- Seals the dirty-air passage between a robot's fixed bulkhead and its pull-out dust container, at up to 2,700 Pa of suction.
- Datum: the centre of the passage on the bulkhead's rear face.
- Bulkhead opening: 65.2 wide, 16.7 high. Container opening: 64 by 14, on the same centre.
- The container's front wall leans slightly. Pushed home, it stands 2.24 mm from the bulkhead at 14 mm above the centre and 2.54 mm at 14 mm below.
- The container arrives square to the bulkhead, by hand, many hundred times.
- Clips of another piece stand in the gap from 39.1 mm to either side of the centre.
- Dust and some moisture pass. 30,000 a year.

The gap varies by 0.3 mm and the container is pushed home by hand, so the seal must be soft and forgiving: foam, 3.5 mm thick when free. In the gap it is squeezed by 27% at the bottom and 36% at the top, enough to follow the lean without holding the container off.

The hole copies the bulkhead's opening, 65.2 by 16.7 mm, so no edge of foam hangs into the dirty air. Round it runs an even land 5.9 mm wide, which makes the outside 77 by 28.5 mm. At 38.5 mm from the centre it stays 0.6 mm clear of the clips.

The outline is flat with plain walls, so a steel-rule die cuts it from sheet. The outer corners are rounded by 4 mm. It is stuck to the bulkhead, so the container slides against a seal that stays in place.

CAD program (CadQuery, mm):

```python
"""Inlet gasket. The origin lies 29.75 mm below the passage's centre, on the face toward the container; y runs up, z toward the bulkhead."""

import cadquery as cq

WALL = 2
ROLLER_D = 40
ROLLER_Z = ROLLER_D / 2
THROAT_W = 64
THROAT_H = 15.5
INLET_GASKET = 3.5
THROAT_Z = ROLLER_Z + WALL + THROAT_H / 2


def oblong(w, h, r):
    return cq.Sketch().rect(w, h).vertices().fillet(r).reset()


outline = oblong(THROAT_W + 13, THROAT_H + 13, 4)
inlet_hole = oblong(THROAT_W + 1.2, THROAT_H + 1.2, 0.6)
thickness = INLET_GASKET

plane = cq.Workplane("XY", origin=(0, THROAT_Z, 0))

result = (
    plane.placeSketch(outline)
    .extrude(thickness)
    .cut(plane.placeSketch(inlet_hole).extrude(thickness))
)
```
